A sweeper's brush height is set by a square leg that slides in a square sleeve. I need the pin that locks the two together.

The sleeve is 50 mm square outside with 5 mm walls, and the leg inside it is 38 mm square with 4 mm walls. Both are cross drilled 13.5 mm and painted afterwards. The pin goes right through, and must not slip through itself. A hairpin clip of 3 mm wire keeps it in on the far side.

The crew pulls it by hand, in gloves, every time the bristles have worn a little, so no tools, please. It lives in dust, rain and road salt. The leg can push with 5.4 kN if the machine is dropped. Two legs to a machine make 300 pins a year.

One length of bright S355 rod makes pin, stop and handle with a single bend. At 12.7 mm it leaves 0.8 mm in the drilled holes for paint, and takes 5,400 / (2 × 127) = 21 MPa in double shear.

The straight part is 65 mm. It goes through the 50 mm sleeve and stands out 18 mm on the far side. There a 3.5 mm hole takes the clip, with its centre 4 mm off the sleeve, so the clip goes in freely and the pin can hardly shift.

The rod then bends through 45 degrees on a 20 mm centreline radius. The bend begins 3 mm inside the near wall, so it catches on the rim of the hole and stops the pin. After it come 62 mm of straight grip for a gloved hand. The ends are chamfered 1 mm, and the finished pin is zinc plated against the salt.

The model, in CadQuery:

```python
"""Bent pin."""

import math

import cadquery as cq

BENT_D, BENT_TIP, BENT_SHANK, BENT_GRIP, BENT_ANGLE, BENT_R = 12.7, 43, 65, 62, 45, 20
CLIP_HOLE = 3.5
CLIP_AT = 29

bend = math.radians(BENT_ANGLE)
path = (
    cq.Workplane("XZ")
    .moveTo(BENT_TIP, 0)
    .lineTo(BENT_TIP - BENT_SHANK, 0)
    .tangentArcPoint((-BENT_R * math.sin(bend), -BENT_R * (1 - math.cos(bend))), relative=True)
    .polarLine(BENT_GRIP, 180 + BENT_ANGLE)
)

pin = (
    cq.Workplane("YZ", origin=(BENT_TIP, 0, 0))
    .circle(BENT_D / 2)
    .sweep(path)
    .faces("%PLANE")
    .edges()
    .chamfer(1)
)
clip_hole = (
    cq.Workplane("XY", origin=(CLIP_AT, 0, 0))
    .circle(CLIP_HOLE / 2)
    .extrude(BENT_D, both=True)
)

result = pin.cut(clip_hole)
```
